- Couples two pasta rollers at 1:1 while their centre distance changes from 25.1 to 27.8 mm, plus up to 0.2 mm of bearing play.
- Two gears sit side by side on each roller, in 7.2 mm of length between a shoulder and a retaining strip's running gap. All four gears must be one and the same piece.
- Seat: a 13.8 mm steel hub with a flat 6.1 mm from the axis.
- Drive must never drop out, at any distance.
- Torque passed on: 2.25 N m, by hand, both ways.
- Room: 16 mm radius round the axis.
- Greased, under a cover, never washed.
- 400,000 a year.

The changing distance calls for long, coarse teeth: module 2.5, ten teeth, tips at 30.8 mm. They overlap by 3 mm at 27.8 mm, and keep 0.25 mm to the roots at 25.1 mm.

Even so, one pair has a contact ratio of only about 0.64 at the widest setting, with the play taken up. So the two gears on a roller work half a tooth apart. The first tooth stands 9° from the bore's flat, and turning the second gear over makes that 18°, half of the 36° pitch.

Pressed and sintered steel gives this shape with straight walls and no cutting. Teeth are 3.3 mm wide, with a 0.3 mm hub on one face that keeps the rows 0.6 mm apart. The bore is 0.03 mm tight on its seat, and the flat takes the torque.

One tooth may carry it all: 2,250 / 12.5 = 180 N. Roots are rounded to 1 mm to limit the stress peak there.

The part in OpenSCAD (millimetres):

```openscad
// Roller gear. Its roots are rounded, and its low hub keeps the two rows of teeth apart.

$fn = 96;

SOCKET_BORE = 14;
BUSH_PLAY = 0.2;
SOCKET_D = SOCKET_BORE - BUSH_PLAY;
GEAR_HUB = 0.3;
GEAR_HUB_D = 17;
GEAR_TIGHT = 0.03;
ROOT_R = 1;
MODULE = 2.5;
TEETH = 10;
TIP = 15.4;
ROOT = 9.45;
THICK = 3.8;
NECK = 3;
WIDTH = 3.3;
BORE = SOCKET_D - GEAR_TIGHT;
FLAT = 6.1;
STAGGER = 90 / TEETH; // from the flat to a tooth; the outer gear is turned over
FLANK_STEPS = 20;
eps = 0.01;

function polar(r, angle) = [r * cos(angle), r * sin(angle)];

pitch = MODULE * TEETH / 2;
base = pitch * cos(20);

// Involute angle and half the tooth's angle at radius r, in degrees.
function involute(r) = let (a = acos(base / r)) tan(a) * 180 / PI - a;
function half(r) = THICK / (2 * pitch) * 180 / PI + involute(pitch) - involute(r);

module tooth() {
    radii = [for (i = [0 : FLANK_STEPS]) base + (TIP - base) * i / FLANK_STEPS];
    lower = [for (r = radii) polar(r, -half(r))];
    upper = [for (i = [FLANK_STEPS : -1 : 0]) polar(radii[i], half(radii[i]))];
    polygon(concat(
        [[ROOT - 0.5, -NECK / 2]],
        lower,
        upper,
        [[ROOT - 0.5, NECK / 2]]
    ));
}

// Involute teeth of 20 degrees, the first one at this angle.
module gear(first = 0) {
    linear_extrude(WIDTH)
        offset(r = -ROOT_R) offset(delta = ROOT_R) {
            circle(r = ROOT);
            for (i = [0 : TEETH - 1])
                rotate(first + i * 360 / TEETH) tooth();
        }
}

// A round bore with a flat toward +X.
module d_hole(d, flat_at, depth) {
    linear_extrude(depth)
        intersection() {
            circle(d = d);
            translate([flat_at - 2 * d, -d]) square(2 * d);
        }
}

module hub() {
    translate([0, 0, WIDTH - eps])
        cylinder(
            h = GEAR_HUB + eps,
            r1 = GEAR_HUB_D / 2 + GEAR_HUB + eps,
            r2 = GEAR_HUB_D / 2
        );
}

difference() {
    union() {
        gear(STAGGER);
        hub();
    }
    translate([0, 0, -eps]) d_hole(BORE, FLAT, 2 * WIDTH);
}
```
